A thin deck on an outdoor step needs support from below. Design the cross member; each platform has two, so 40,000 a year.

It spans two parallel round tubes of 25.4 mm diameter, 510 mm between axes, and is fixed to both. Datum is the plane through those axes. The deck's flat underside lies 10.3 mm above it and must be carried along the whole span.

A person of 1,335 N may stand on one foot at mid-span, with the sole across both members, so count 667 N at the middle of each. Twice that must leave no permanent set. Rain, mud and salt get everywhere, and the step is often put away wet.

Treated as a simple beam over the 485 mm between the tubes, the member sees 667 x 0.485 / 4 = 81 N m.

I use S355 square tube, 20.64 mm with a 1.5 mm wall. Centred on the datum plane, its top comes out 10.3 mm above, flat under the deck. A 4 mm hole in the middle of the underside lets welding gas out and water drain. It sits where bending is greatest and brings the section modulus down from about 630 to 540 mm³. The stress there is about 150 MPa, and 300 MPa at double load, still below yield. A foot on one member alone uses up that reserve.

The tube is sawn to 494 mm. Both ends are then milled with a notch of 12.7 mm radius, so they fit round the side tubes and leave only a small gap to weld. It is powder coated together with the frame.

The part in CadQuery (millimetres):

```python
"""Stiffener. Under the deck, notched to the side tubes; the hole in its underside vents and drains it."""

import cadquery as cq

TUBE = 25.4
CORNER = 3
SLIM = 20.637
STIFFENER_WALL = 1.5
DRAIN = 4  # diameter of the hole in the underside
SPAN = 510  # between the axes of the side tubes
STIFFENER_L = 494


def square_tube(size, wall, length):
    bore = size - 2 * wall
    outer = cq.Workplane("YZ").rect(size, size).extrude(length / 2, both=True)
    inner = cq.Workplane("YZ").rect(bore, bore).extrude(length / 2, both=True)
    return outer.edges("|X").fillet(CORNER).cut(inner.edges("|X").fillet(CORNER - wall))


tube = square_tube(SLIM, STIFFENER_WALL, STIFFENER_L)
rim = cq.Workplane("XZ").rarray(SPAN, 1, 2, 1).circle(TUBE / 2).extrude(SLIM, both=True)
drain = cq.Workplane("XY").circle(DRAIN / 2).extrude(-SLIM)

result = tube.cut(rim).cut(drain)
```
